- Output carrier of a two-stage planetary gearbox in an air-driven rivet nut gun. Three planets push it round, and it turns the spindle.
- Distances run back from the spindle's shoulder, where the carrier rests.
- Spindle: hexagon 7.91 mm across flats, 6.8 mm long.
- Planets: 11 mm wide, from 7.2 to 18.2 mm, on three hardened 5 × 18 mm dowels, 8.7 mm from the axis and equally spaced. The dowels are held at the carrier's end only.
- Round it: a 30 mm bore as far as 6.8 mm, then gear teeth on 27.4 mm. A retaining ring lies 1.3 mm ahead of the shoulder.
- Load: 23 N m in either direction, stalling at every nut, up to 500 a shift; about 370 rpm at most.
- Runs in grease.
- Make 4,000 a year.

At 23 N m each dowel pushes with 23 / (3 × 0.0087) = 880 N. The middle of the planet is 5.7 mm beyond the carrier's face, so the dowel also tries to tip in its hole with 880 × 5.7 mm = 5 N m. The disc therefore uses the whole 7 mm available as grip.

The holes are 4.98 mm, a press fit for the dowels. They go right through, so the dowels can be pressed flush against a flat anvil.

The hexagon hole is 8 mm across flats and slides onto the spindle. The dowels face its flats, which leaves 2.2 mm of steel between hole and hexagon; facing the corners they would have only 1.6 mm. The same 2.2 mm remains outside them, with the disc at 26.8 mm, and this clears the ring of teeth by 0.3 mm.

The disc is 42CrMo4, turned, drilled and broached. Nitriding hardens it with little distortion, and honing then brings the dowel holes to size.

CAD program (CadQuery, mm):

```python
"""Second carrier."""

import math
import cadquery as cq

PIN_FIT = 0.02
MODULE = 0.6
PLANET_TEETH = 18
RING_TEETH = 47
PLANETS = 3
ORBIT = MODULE * (RING_TEETH - PLANET_TEETH) / 2
PIN_D = 5
CARRIER_T = 7
CARRIER_D = 26.8
SPINDLE_AF = 8
SPINDLE_TURN = 30
EDGE = 0.3

# A plain round with broken edges
carrier = cq.Workplane("XY").circle(CARRIER_D / 2).extrude(CARRIER_T).edges().chamfer(EDGE)

# Its pins are pressed in flush, against a flat anvil.
carrier = (
    carrier.faces(">Z")
    .workplane(origin=(0, 0, 0))
    .polarArray(ORBIT, -SPINDLE_TURN, 360, PLANETS)  # the pins face the hexagon's flats
    .hole(PIN_D - PIN_FIT)
)

hexagon = (
    cq.Workplane("XY")
    .polygon(6, SPINDLE_AF / math.cos(math.pi / 6))
    .extrude(CARRIER_T)
)

result = carrier.cut(hexagon)
```
